Closing the oil-filled gear case behind a robot's forearm, this cover also holds the outer ends of two gear shafts, which push sideways with up to 13 kN and 6 kN. With the forearm axis as origin in the joint face, the shafts stand at (109.6, 48.8) and (109.6, 146.8) mm, their bearing rings are 52 x 15 and 40 x 12 mm and start 26.5 mm above the joint, gears turn up to 25 mm above it, and a 50 mm cable tube turns at the origin, cylindrical up to 50 mm, where a 50 x 65 x 8 seal must run. The case's rim is 17 mm wide inside an outline drawn round circles of radius 118 at the origin, 111 and 92 at the shafts and 87 at (41.3, 174.4); oil must be filled through the cover, and 1,000 are needed a year.

At 1,000 a year a permanent mould pays, so it is gravity die cast in A356, with 5 mm side walls and 12° of draft on the dome.

The larger bearing presses with 13,000 / (52 x 12.5) = 20 N/mm² on its seat, which the aluminium bears. Its seat sits in a 76 mm pad, tied to the walls by a cross of 8 mm ribs. The seats end at 41.5 and 38.5 mm, level with the rings' outer ends.

Both bores must line up with those in the case, so two 6 mm dowels locate the cover. One stands in a slot that points at the other, so their distance may stray. Twelve M6 screws hold the 10 mm flange, with an O-ring groove inside them.

The cover is 48 mm high. That puts the tube's seal between 39 and 47 mm, on the cylindrical part. Two bosses take oil plugs.

The part in CadQuery (millimetres):

```python
"""Roll cover."""

import math

import cadquery as cq

screw_clear, screw_sink = 6.6, 11  # M6
press = 0.02
plug_thread = 10


def polar(radius, angle, centre=(0, 0)):
    return centre[0] + radius * math.cos(math.radians(angle)), centre[1] + radius * math.sin(math.radians(angle))


# outer diameter and width
second_bearing, first_bearing = (52, 15), (40, 12)  # NJ 205 and NJ 203, with clearance C3 for their tight seats; their rings are fitted apart
end_float = 0.5  # of each shaft between the ribs of its two bearings; housing, cover and shaft together stray 0.4 at most
tube_seal = (65, 8)
gland_width, gland_depth = 2.5, 1.5  # an O-ring's groove
# module and teeth
wrist_pinion, first_wheel = (1.25, 15), (1.25, 103)
first_pinion, second_wheel = (2, 14), (2, 84)
second_pinion, output_wheel = (4, 13), (4, 47)


def centres(a, b):
    return a[0] * (a[1] + b[1]) / 2


def shaft_places(ways):
    """Where second shaft, first shaft and motor stand round an output wheel, from the direction of each step."""
    second = polar(centres(output_wheel, second_pinion), ways[0])
    first = polar(centres(second_wheel, first_pinion), ways[1], second)
    return second, first, polar(centres(first_wheel, wrist_pinion), ways[2], first)


roll_ways = (24, 90, 158)
roll_shafts = shaft_places(roll_ways)
train_floor = -2
train_rim = 38
train_journal = 64
cover_flange, cover_inset, cover_wall, cover_draft, cover_round = 10, 14, 5, 12, 12
cover_edge = 7
cover_spot = 1
dowel = 6
slot_travel, slot_play = 0.6, 0.02  # of each pair of dowels the second stands in a slot that points at the first, so that their distance may stray
gear_cover_height = 48
cover_boss_wall, cover_blend, cover_seal_inset = 6, 2, 12.6
gear_cover_roof, cover_pad, cover_rib, cover_rib_foot = 7, 76, 8, 30  # a cross of ribs ties the second bearing's pad to the walls
gear_case_outline = [(0, 0, 118), (*roll_shafts[0], 111), (*roll_shafts[1], 92), (*roll_shafts[2], 87)]
gear_case_stations = 14
roll_cover_plugs = [(-66, 22), (40, 190)]
cable_tube_collar = 56


def inset(circles, by):
    return [(x, y, r - by) for x, y, r in circles]


def belt(circles):
    """The arcs (x, y, r, from, to) of an outline drawn anticlockwise round circles (x, y, r)."""
    leave = [
        math.degrees(math.atan2(b[1] - a[1], b[0] - a[0]) - math.acos((a[2] - b[2]) / math.dist(a[:2], b[:2])))
        for a, b in zip(circles, circles[1:] + circles[:1])
    ]
    return [(*c, leave[k - 1], leave[k - 1] + (leave[k] - leave[k - 1]) % 360) for k, c in enumerate(circles)]


def belt_edges(circles):
    arcs = [
        cq.Edge.makeThreePointArc(*[cq.Vector(*polar(r, a, (x, y))) for a in (a0, (a0 + a1) / 2, a1)])
        for x, y, r, a0, a1 in belt(circles)
    ]
    return [
        edge
        for a, b in zip(arcs, arcs[1:] + arcs[:1])
        for edge in (a, cq.Edge.makeLine(a.endPoint(), b.startPoint()))
    ]


def belted(circles, z=0):
    """The outline round circles, ready to extrude from height z."""
    wire = cq.Wire.assembleEdges(belt_edges(circles)).moved(cq.Location(cq.Vector(0, 0, z)))
    return cq.Workplane("XY", origin=(0, 0, z)).newObject([wire]).toPending()


def stations(circles, count):
    """Evenly spaced screw places along a cover's rim, from the middle of its first arc."""
    edges = belt_edges(inset(circles, cover_edge))
    lengths = [e.Length() for e in edges]
    points = []
    for k in range(count):
        run = (lengths[0] / 2 + sum(lengths) * k / count) % sum(lengths)
        i = 0
        while run >= lengths[i]:
            run -= lengths[i]
            i += 1
        p = edges[i].positionAt(run / lengths[i])
        points.append((round(p.x, 1), round(p.y, 1)))
    return points


def rim_holes(circles, count):
    """Screw places and dowel places of a cover."""
    points = stations(circles, count)
    dowels = points[:: count // 2]
    return [p for p in points if p not in dowels], dowels


gear_case_screws, gear_case_dowels = rim_holes(gear_case_outline, gear_case_stations)

# the joint face is z = 0; bosses: (x, y, radius, foot)
cover_journal = train_journal - train_rim
bearing_foot = cover_journal - train_floor
bosses = [
    (*roll_shafts[0], cover_pad / 2, bearing_foot),
    (*roll_shafts[1], first_bearing[0] / 2 + cover_boss_wall, bearing_foot),
    (0, 0, tube_seal[0] / 2 + 7, cover_journal + 2),
    *[(*place, 11, gear_cover_height - 14) for place in roll_cover_plugs],
]


def cover_skin():
    skin = (
        belted(gear_case_outline)
        .extrude(cover_flange, taper=3)
        .union(
            belted(inset(gear_case_outline, cover_inset), cover_flange)
            .extrude(gear_cover_height - cover_flange, taper=cover_draft)
        )
    )
    rim = skin.faces("|Z").faces(">Z[1]").val()
    foot_edges = [edge for wire in rim.innerWires() for edge in wire.Edges()]
    skin = skin.newObject(foot_edges).fillet(cover_blend)
    return skin.faces(">Z").edges().fillet(cover_round)


def cover_room():
    room = (
        belted(inset(gear_case_outline, cover_inset + cover_wall - 2))
        .extrude(gear_cover_height - gear_cover_roof, taper=cover_draft)
        .faces(">Z")
        .edges()
        .fillet(cover_round - cover_wall)
    )
    for x, y, radius, foot in bosses:
        height = gear_cover_height - foot
        boss = cq.Solid.makeCone(radius, radius + height * math.tan(math.radians(4)), height, cq.Vector(x, y, foot))
        room = room.cut(cq.Workplane(obj=boss))
    for turn in (45, -45):
        rib = (
            cq.Workplane("XY", origin=(*roll_shafts[0], cover_rib_foot))
            .transformed(rotate=(0, 0, roll_ways[0] + turn))
            .rect(600, cover_rib)
            .extrude(gear_cover_height - cover_rib_foot, taper=-4)
        )
        room = room.cut(rib)
    return room


def bearing_seat(place, bearing):
    """A blind seat in a cast face at train_floor, relieved behind the inner ring."""
    outer, width = bearing
    r, floor = (outer - press) / 2, width + end_float
    return (
        cq.Workplane("XZ", origin=(*place, cover_journal))
        .polyline([
            (0, -train_floor),
            (r + 1, -train_floor),
            (r, 1 - train_floor),
            (r, floor),
            (r - 4, floor),
            (r - 4, floor + 1),
            (0, floor + 1),
        ])
        .close()
        .revolve(360, (0, 0), (0, 1))
    )


cover = cover_skin().cut(cover_room())

# the seal's groove runs inside the screws
groove = (
    belted(inset(gear_case_outline, cover_seal_inset - gland_width / 2))
    .extrude(gland_depth)
    .cut(belted(inset(gear_case_outline, cover_seal_inset + gland_width / 2)).extrude(gland_depth))
)
cover = cover.cut(groove)

cover = (
    cover.copyWorkplane(cq.Workplane("XY", origin=(0, 0, cover_flange + cover_blend)))
    .pushPoints(gear_case_screws)
    .cboreHole(screw_clear, screw_sink, cover_spot + cover_blend)
)
cover = (
    cover.copyWorkplane(cq.Workplane("XY", origin=(0, 0, cover_flange)))
    .pushPoints(gear_case_dowels[:1])
    .hole(dowel)
)

# the slot for the second dowel of the pair
(x0, y0), (x1, y1) = gear_case_dowels
cover = cover.cut(
    cq.Workplane("XY", origin=(x1, y1, 0))
    .slot2D(dowel + slot_travel, dowel + slot_play, math.degrees(math.atan2(y1 - y0, x1 - x0)))
    .extrude(cover_flange)
)

cover = (
    cover.copyWorkplane(cq.Workplane("XY", origin=(0, 0, gear_cover_height)))
    .pushPoints(roll_cover_plugs)
    .hole(plug_thread, 15)
)
for place, bearing in zip(roll_shafts, (second_bearing, first_bearing)):
    cover = cover.cut(bearing_seat(place, bearing))

# the cable tube's passage and its seal's seat, with a lead-in
seal_radius, seal_floor = tube_seal[0] / 2, gear_cover_height - tube_seal[1] - 1
tube_bore = (
    cq.Workplane("XZ")
    .polyline([
        (0, 0),
        (cable_tube_collar / 2, 0),
        (cable_tube_collar / 2, seal_floor),
        (seal_radius, seal_floor),
        (seal_radius, gear_cover_height - 1),
        (seal_radius + 1, gear_cover_height),
        (0, gear_cover_height),
    ])
    .close()
    .revolve(360, (0, 0), (0, 1))
)

result = cover.cut(tube_bore)
```
